This pinion drives a cross slide to and fro over a wash bay. It meshes with a soft stainless rack of module 2, 20° pressure angle and 20 mm width, whose pitch line lies 40 mm from the shaft's axis. The reducer's shaft is 14 mm in diameter, with 35 mm of usable length and a 5 × 5 × 25 mm key. The force at the rack is 570 N in normal work and 1,100 N at peak, at 300 mm/s, reversing with every pass. A guard leaves 45 mm of radius round the axis. Water and detergent get in, and nobody will oil the teeth regularly. The yearly number is 200.

An axis 40 mm from the pitch line means 40 teeth at module 2. The outside diameter is 84 mm, inside the guard's 90 mm.

At the 1,100 N peak a tooth sees 1100 / (20 × 2 × 0.39) = 71 MPa, so wear matters more than strength. Each pinion tooth meets the rack several times in one stroke. I therefore use 420 stainless and induction harden the teeth; a hard pinion on a soft rack is also less likely to seize. The blank is turned and hobbed, the keyway broached and the bore ground.

The toothed part is as wide as the rack, 20 mm, which is too short for the 25 mm key. A 32 mm hub adds 16 mm of length and leaves 6.7 mm of metal over the keyway. The teeth are cut 0.15 mm thin for backlash.

The part in FreeCAD (millimetres):

```python
"""Rack pinion."""

import math
import FreeCAD as App
import Part
from FreeCAD import Vector


def sin(a):
    return math.sin(math.radians(a))


def cos(a):
    return math.cos(math.radians(a))


def row(first, pitch, count):
    return [first + k * pitch for k in range(count)]


def bore(d, length, edge=0.5):
    """Tools that cut a bore up from z = 0, with both ends chamfered."""
    r = d / 2
    return [
        Part.makeCylinder(r, length),
        Part.makeCone(r + edge, r, edge),
        Part.makeCone(r, r + edge, edge, Vector(0, 0, length - edge)),
    ]


KEYS = {14: (5, 5, 3)}


def key_floor(d):
    return d / 2 - KEYS[d][2]


def key_top(d):
    """From the axis to the roof of a hub's keyway."""
    return key_floor(d) + KEYS[d][1] + 0.3


def keyway(d):
    """The tool that cuts a keyway through the +x side of a hub along z."""
    width = KEYS[d][0]
    return Part.makeBox(key_top(d), width, 400, Vector(0, -width / 2, -200))


BACKLASH = 0.15


def gear_outline(module, teeth):
    """Involute teeth of 20 degrees; the first points along +x."""
    pitch = module * teeth / 2
    base, root, tip = pitch * cos(20), pitch - 1.25 * module, pitch + module

    def involute(r):
        return math.degrees(math.sqrt(max(r / base, 1) ** 2 - 1) - math.acos(min(base / r, 1)))

    def half(r):
        return math.degrees((math.pi * module - 2 * BACKLASH) / 4 / pitch) + involute(pitch) - involute(r)

    def spot(r, side, a):
        angle = a + side * half(r)
        return Vector(r * cos(angle), r * sin(angle), 0)

    start = max(base, root)
    middle = (start + tip) / 2
    edges = []
    for a in row(0, 360 / teeth, teeth):
        if root < start:
            edges.append(Part.makeLine(spot(root, -1, a), spot(start, -1, a)))
        edges.append(Part.Arc(spot(start, -1, a), spot(middle, -1, a), spot(tip, -1, a)).toShape())
        edges.append(Part.makeLine(spot(tip, -1, a), spot(tip, 1, a)))
        edges.append(Part.Arc(spot(tip, 1, a), spot(middle, 1, a), spot(start, 1, a)).toShape())
        if root < start:
            edges.append(Part.makeLine(spot(start, 1, a), spot(root, 1, a)))
        edges.append(Part.makeLine(spot(root, 1, a), spot(root, -1, a + 360 / teeth)))
    return Part.Face(Part.Wire(edges))


RACK_MODULE = 2
PINION_TEETH, PINION_W, PINION_HUB = 40, 20, 16
SMALL_SHAFT = 14
RACK_PINION_HUB = 32

pinion = gear_outline(RACK_MODULE, PINION_TEETH).extrude(Vector(0, 0, PINION_W))
hub = Part.makeCylinder(RACK_PINION_HUB / 2, PINION_W + PINION_HUB)
pinion = pinion.fuse(hub).removeSplitter()
for tool in bore(SMALL_SHAFT, PINION_W + PINION_HUB):
    pinion = pinion.cut(tool)
pinion = pinion.cut(keyway(SMALL_SHAFT))

result = pinion.removeSplitter()
Part.show(result)
```
